This cover closes a rebar bender's oil-filled gear box, hangs it (an estimated 39 kg) under the table and holds the upper bearings of three upright shafts; 800 a year. From the spindle's axis and the joint face (x right, y back, mm), the housing's rim, 393 x 256 overall, has M6 bolts at -90/-119, 35/-119, 160/-119, 240/-51, 232/46, 110/103, -20/119 and -119/15 and 6 mm dowels at -123/-60 and 190/77; the spindle's bearing, 80 across, sits 112.5 to 128.5 up under a seal cap's 79.9 spigot, two bearings 52 x 15 sit on the joint face at x 126 and 216, the latter under a 40 x 7 seal, and a steel plate 135 up has a 90.3 hole and four M14 bolts on a 112 square. The bar loads the top bearing with 7.6 kN and the teeth of the spindle's gear add 1.6 kN the same way, a G1/4 breather is needed, and beyond x 74 a belt guard limits the height to 31.5.

One bearing has to sit 113 mm above the other two, close to the bar, and the whole box hangs from just above it. I join both in a hollow tower on a 6 mm lid and sand cast it in grey iron; welded from plate, it would need many parts and much handwork.

The tower's bore is cored, 89 mm wide at its foot, and finished to the bearing's 80 mm at the top. There the load is (7,600 + 1,600) N / (80 x 16) = 7.2 MPa, and the wall is about 8.5 mm. A spigot of 90 x 4 mm centres the tower in the plate.

Four pillars, tied to the tower by webs 9 mm thick at their foot, take the M14 bolts in threads 30 mm deep. The two low bearings sit in bosses 63 mm across, joined to the tower by a rib, and all stay under the belt guard.

Two M6 jacking threads press the cover off its dowels.

CAD program (CadQuery, mm):

```python
"""Gear cover, about the spindle's axis. Its z is the height above the floor: the joint face lies at z = 612.5."""

import math
import cadquery as cq

TABLE_Z = 760
TABLE_T = 2.5
UNDER_TABLE = TABLE_Z - TABLE_T
HEAD_PLATE_T = 10  # the steel plate on top of the tower
TOWER_BOLTS = 112
PILOT_D = 90
PILOT_H = 4
SLOW_M = 4
SLOW_TEETH = (12, 51)
FAST_M, FAST_TEETH = 2, (18, 72)
LAY_X = SLOW_M * sum(SLOW_TEETH) / 2
INPUT_X = LAY_X + FAST_M * sum(FAST_TEETH) / 2
BOX_TOP = 612
BOX_WALL = 5
BOX_RIM = 5
DRAFT, POCKET_DRAFT, CAST_R, PAD_STOCK = 1, 1.5, 3, 4
BOX_PLAN = [(-116, -116), (185, -116), (256, -25), (256, 25), (170, 85), (45, 116), (-50, 116), (-116, 50)]  # behind its front
BOX_SCREWS = [(-90, -119), (35, -119), (160, -119), (240, -51), (232, 46), (110, 103), (-20, 119), (-119, 15)]
BOX_DOWELS, DOWEL_D = [(-123, -60), (190, 77)], 6  # their holes are reamed through cover and housing together
BOX_JACKS = [(-119, -87), (211, 61)]  # M6 in the cover, to press it off its dowels
BOX_EARS = BOX_SCREWS + BOX_DOWELS + BOX_JACKS
LUG_D = 17
GASKET_T = 0.5
LID_T = 6
LID_Z = BOX_TOP + GASKET_T
LUG_Z, SPOT_FACE = LID_Z + LID_T - 1.5, 18  # under the housing bolts' heads
TOWER_TOP, TOWER_D, TOWER_BORE, PILLAR_D, TOWER_WEB, TOWER_THREAD = UNDER_TABLE - HEAD_PLATE_T, 101, 89, 29, 9, 30  # diameters at the tower's foot
PILOT_TOP = TOWER_TOP + PILOT_H
COVER_Y = -119
PAD_PLAN = [(x, COVER_Y - PAD_STOCK) for x in (BOX_PLAN[0][0], 180)] + BOX_PLAN[2:]
BREATHER = (75, -92)
BREATHER_Z = 624
PORT_D = 13.16
BEARINGS = {"6010": (50, 80, 16, 59.6), "6205": (25, 52, 15, 33.6)}  # bore, outside, width, inner ring
SHOULDER, RING_ROOM, SEAL_BORE = 8, 1.5, 30  # behind a bearing's seat and a seal's
SEAT = 0.015
END_FLOAT = 0.3
SMALL_SEAL = (25, 40, 7)
SEAT_LEAD, SEAT_LEAD_ANGLE = 1, 30  # at the mouths of the castings' seats for seals and bearings
TOP_BEARING_Z = 725
LID_BOSS_Z = 638
LID_BOSS_D = 63
PITCH = {14: 2}


def tan(degrees):
    return math.tan(math.radians(degrees))


def turned(profile):
    """A round piece about Z from the corners (diameter, z) of its half section."""
    return cq.Workplane("XZ").polyline([(d / 2, z) for d, z in profile]).close().revolve(360, (0, 0, 0), (0, 1, 0))


def tapped(d, depth):
    """A blind tapped hole down from z = 0, with its core hole and the drill's point."""
    core, drilled = round(d - PITCH[d], 1), depth + 2.5 * PITCH[d]
    return turned([(0, 0), (d, 0), (d, -depth), (core, -depth), (core, -drilled), (0, -drilled - 0.3 * core)])


def corners(length, width):
    return [(i * length / 2, k * width / 2) for k in (-1, 1) for i in (-1, 1)]


def rounded_top(plate, radius, corner):
    """The top face of a plate, rounded at the vertices that corner accepts."""
    face = plate.faces(">Z").val()
    return cq.Workplane(obj=face.fillet2D(radius, [v for v in face.Vertices() if corner(v)]))


def joint_face():
    """The face on which housing and cover meet: the rim, with an ear at each bolt, dowel and jacking thread."""
    plan = cq.Wire.makePolygon([(x, y, LID_Z - 1) for x, y in PAD_PLAN], close=True)
    rim = plan.fillet2D(24, plan.Vertices()).offset2D(BOX_RIM)[0]
    # each ear's circle starts on the side towards the middle, inside the rim
    places = [cq.Location((x, y, 0), (0, 0, 1), math.degrees(math.atan2(-y, -x))) for x, y in BOX_EARS]
    ears = cq.Workplane("XY", origin=(0, 0, LID_Z - 1)).pushPoints(places).circle(LUG_D / 2).extrude(1)
    plate = cq.Workplane(obj=rim).toPending().extrude(1).union(ears)
    return rounded_top(plate, CAST_R, lambda v: any(abs(math.dist((v.X, v.Y), p) - LUG_D / 2) < 0.01 for p in BOX_EARS))


def tower_face(z):
    """The tower's foot: four pillars for the bolts, on webs."""
    flat = cq.Workplane("XY", origin=(0, 0, z - 1))
    plate = flat.circle(TOWER_D / 2).extrude(1)
    plate = plate.union(flat.rarray(TOWER_BOLTS, TOWER_BOLTS, 2, 2).circle(PILLAR_D / 2).extrude(1))
    for turn in (45, 135):
        web = flat.rect(TOWER_BOLTS * math.sqrt(2), TOWER_WEB).extrude(1)
        plate = plate.union(web.rotate((0, 0, 0), (0, 0, 1), turn))
    return rounded_top(plate, CAST_R + 1, lambda v: abs(abs(v.X) - abs(v.Y)) < TOWER_WEB)


def boss(d, root, tip):
    """A drafted boss about Z that is d across at its finished tip."""
    return turned([(0, root), (d + 2 * (tip - root) * tan(2), root), (d, tip), (0, tip)])


def bored_seat(d, deep, small_d, beyond):
    """A seat down from z = 0, with its lead-in, and a smaller bore that goes on beyond its shoulder."""
    mouth = [(0, 0), (d + 2 * SEAT_LEAD * tan(SEAT_LEAD_ANGLE), 0), (d, -SEAT_LEAD)]
    return turned([*mouth, (d, -deep), (small_d, -deep), (small_d, -deep - beyond), (0, -deep - beyond)])


def bearing_pocket(name, deep):
    """A blind seat; under its shoulder the inner ring runs free."""
    d = BEARINGS[name][1]
    return bored_seat(d + SEAT, deep, d - SHOULDER, RING_ROOM)


def seal_seat():
    return bored_seat(*SMALL_SEAL[1:], SEAL_BORE, BOX_WALL)


LID_SEAT = BEARINGS["6205"][2] + END_FLOAT


def tower_bore():
    """The corners of the tower's cored bore, from the joint face to the top."""
    seat, lean, neck = TOP_BEARING_Z - 6, 2 * tan(POCKET_DRAFT), BEARINGS["6010"][1] - 1
    bore = TOWER_BORE - (seat - LID_Z) * lean
    return [(TOWER_BORE, LID_Z), (bore, seat), (neck, seat + (bore - neck) / 2), (neck - (PILOT_TOP - seat) * lean, PILOT_TOP)]


def cover_casting():
    """The cover without its holes."""
    foot = LID_Z + LID_T
    cover = joint_face().extrude(LID_T, taper=DRAFT).faces(">Z").edges().fillet(2)
    cover = cover.union(tower_face(foot).extrude(PILOT_TOP - foot, taper=DRAFT))
    cover = cover.union(boss(LID_BOSS_D, LID_Z, LID_BOSS_Z).translate((INPUT_X, 0, 0)))
    cover = cover.union(boss(LID_BOSS_D, LID_Z, LID_BOSS_Z - 2).faces(">Z").edges().fillet(CAST_R).translate((LAY_X, 0, 0)))
    cover = cover.union(boss(24, LID_Z, BREATHER_Z).translate((*BREATHER, 0)))

    # the edges where something stands on the lid
    flats = [f for f in cover.faces("|Z").vals() if abs(f.Center().z - foot) < 0.01]
    lid_top = max(flats, key=lambda f: f.Area())
    cover = cover.newObject([e for wire in lid_top.innerWires() for e in wire.Edges()]).fillet(CAST_R)

    rib = [(8, foot - 1), (8, foot - 0.2), (3.5, foot + 0.3), (2.8, LID_BOSS_Z - 6)]
    rib = (
        cq.Workplane("YZ", origin=(TOWER_BORE / 2, 0, 0))
        .polyline(rib + [(-y, z) for y, z in rib[::-1]])
        .close()
        .extrude(INPUT_X - TOWER_BORE / 2)
        .edges("|X and >Z")
        .fillet(2)
        .edges(cq.selectors.BoxSelector((0, -4, foot + 0.2), (INPUT_X, 4, foot + 0.4)))
        .fillet(CAST_R)
    )
    return cover.union(rib).cut(turned([(0, LID_Z), *tower_bore(), (0, PILOT_TOP)]))


pocket, bore = bearing_pocket("6205", LID_SEAT), BEARINGS["6010"][1] + SEAT
part = cover_casting()
part = part.cut(turned([(0, TOP_BEARING_Z - 6), (bore, TOP_BEARING_Z - 6), (bore, PILOT_TOP - 1), (bore + 2, PILOT_TOP), (0, PILOT_TOP)]))
part = part.cut(turned([(PILOT_D, TOWER_TOP), (2 * TOWER_BOLTS, TOWER_TOP), (2 * TOWER_BOLTS, PILOT_TOP), (PILOT_D - 2, PILOT_TOP), (PILOT_D, PILOT_TOP - 1)]))
for x in (LAY_X, INPUT_X):
    part = part.cut(pocket.rotate((0, 0, 0), (1, 0, 0), 180).translate((x, 0, LID_Z)))
part = part.cut(seal_seat().translate((INPUT_X, 0, LID_BOSS_Z)))
for x, y in corners(TOWER_BOLTS, TOWER_BOLTS):
    part = part.cut(tapped(14, TOWER_THREAD).translate((x, y, TOWER_TOP)))

result = (
    part.copyWorkplane(cq.Workplane("XY", origin=(0, 0, LID_Z + LID_T)))
    .pushPoints(BOX_SCREWS)
    .cboreHole(6.6, SPOT_FACE, LID_Z + LID_T - LUG_Z, LID_T)
    .pushPoints(BOX_DOWELS)
    .hole(DOWEL_D, LID_T)
    .pushPoints(BOX_JACKS)
    .hole(6, LID_T)  # M6
    .copyWorkplane(cq.Workplane("XY", origin=(0, 0, BREATHER_Z)))
    .pushPoints([BREATHER])
    .hole(PORT_D, BREATHER_Z - LID_Z)
)
```
